We need a holder that keeps a lithium battery in place in an indoor robot, ten a year. The pack measures 90 × 135 × 60 mm and weighs 1 kg. Take the middle of its footprint on the floor plate as origin, x along the 90 mm side.

The pack rests on foam, its underside at z 4. Two foam pads, 70 × 20 mm, go on top and are squeezed to 4 mm. Four M3 pillars stand at x ±55, y ±10, with their tops at z 10. Two leads leave one 90 mm end face, 21 to 31 mm off its centreline. A lid closes the bay at z 80.

Knocks can push the pack with 50 N in any level direction. A technician must be able to change the pack from above with a screwdriver, and nothing sharp may touch its shrink wrap.

One sheet part can hold the pack on all four sides and from above: a strap across it, with a tongue bent down over each end. It is laser cut from 1.52 mm 5052-H32, which bends without cracking, then bent and tumbled to take off sharp edges.

The strap is 60 mm wide and stands 0.8 mm clear of the pack. Its top leaves the 4 mm for the squeezed foam and ends at z 69.5, well under the lid. The feet sit on the pillars, so four screws from above free everything.

A 50 N knock is hardest on a tongue. At its tip it makes 50 × 16 = 0.8 N m, or about 87 MPa; the alloy yields near 190.

The tongues are 24 mm wide and reach 16 mm down. At that width they pass the battery leads with some 9 mm to spare. Three slots of 20 × 12 mm are cut in the top.

The part in build123d (millimetres):

```python
"""Battery bracket. A strap across the pack, with a tongue bent down over each of its ends.

z = 0 lies on the pillars' tops, 10 above the floor plate.
"""

from build123d import *

BATTERY = (90, 135, 60)
SHEET_T = 1.52
FOAM_FITTED = 4
PILLAR = 10  # the battery's bracket stands on four pillars, and so comes off from above
CAGE = (*BATTERY[:2], FOAM_FITTED + BATTERY[2] - PILLAR)
FOOT_TO, FOOT_HOLE = 62, 55
BRACKET_W, BRACKET_HOLES, BRACKET_SLOTS, BRACKET_SLOT = 60, (-10, 10), (-28, 0, 28), (20, 12)
TONGUE_W = 24
TONGUE_DROP = 16
HAT_PLAY = 0.8


def outline(corners, on=Plane.XZ):
    """A polygon; a corner's third number rounds it."""
    with BuildSketch(on) as sketch:
        Polygon(*[c[:2] for c in corners], align=None)
        for x, y, radius in (c for c in corners if len(c) == 3):
            fillet(sketch.vertices().sort_by_distance((x, y, 0))[0], radius)
    return sketch.sketch


def hat(held, width, holes, slots=()):
    """A strap bent over a box of the size held, with a foot to each side."""
    t, half, top = SHEET_T, held[0] / 2 + HAT_PLAY, held[2] + FOAM_FITTED
    under, over = [(FOOT_TO, 0), (half, 0, 2 * t), (half, top, t)], [(half + t, top + t, 2 * t), (half + t, t, t), (FOOT_TO, t)]
    left = lambda corners: [(-c[0], *c[1:]) for c in reversed(corners)]
    with BuildPart() as strap:
        extrude(outline(under + left(under) + left(over) + over), width / 2, both=True)
        with Locations([(s * FOOT_HOLE, y) for s in (-1, 1) for y in holes]):
            Hole(1.7)
        for x in slots:
            with BuildSketch(Plane.XY.offset(top)), Locations((x, 0)):
                RectangleRounded(*BRACKET_SLOT, 3)
            extrude(amount=t, mode=Mode.SUBTRACT)
    return strap.part


t, half, top = SHEET_T, CAGE[1] / 2 + HAT_PLAY, CAGE[2] + FOAM_FITTED
tongue = [(BRACKET_W / 2, top), (half, top, t), (half, top - TONGUE_DROP), (half + t, top - TONGUE_DROP), (half + t, top + t, 2 * t), (BRACKET_W / 2, top + t)]
with BuildPart() as bracket:
    extrude(outline(tongue, Plane.YZ), TONGUE_W / 2, both=True)
    mirror(about=Plane.XZ)
    add(hat(CAGE, BRACKET_W, BRACKET_HOLES, BRACKET_SLOTS))

result = bracket.part
```
